Each gripper needs a name label on the front of its hard-anodised aluminium housing, 3,000 a year. That face is 45 mm wide with 1 mm rounded edges, and it is free from the 0.3 mm chamfer at its base up to two pivot pins 39.5 mm above the base. Fitters handle the gripper with greasy hands in dry indoor cells at 5 to 50 °C, and the label may add no more than 0.5 mm to the housing's thickness.

Grease and handling rule out paper, so the label is self-adhesive PET film, cut on a steel-rule die. At 0.1 mm thick it adds next to nothing to the housing and offers little edge to catch on.

It is 22 x 12 mm. That is about half the width of the face, so it lies wholly on the flat and stays off the rounded edges, where film would lift. Its height leaves it well clear of the pivot pins, which have to come out for service. The corners are rounded to 1 mm, because a sharp corner is where a label starts to peel.

CAD program (build123d, mm):

```python
"""Label."""

from build123d import *

LABEL_W = 22
LABEL_H = 12
LABEL_T = 0.1
LABEL_R = 1

with BuildPart() as label:
    with BuildSketch():
        RectangleRounded(LABEL_W, LABEL_H, LABEL_R)
    extrude(amount=LABEL_T)

result = label.part
```
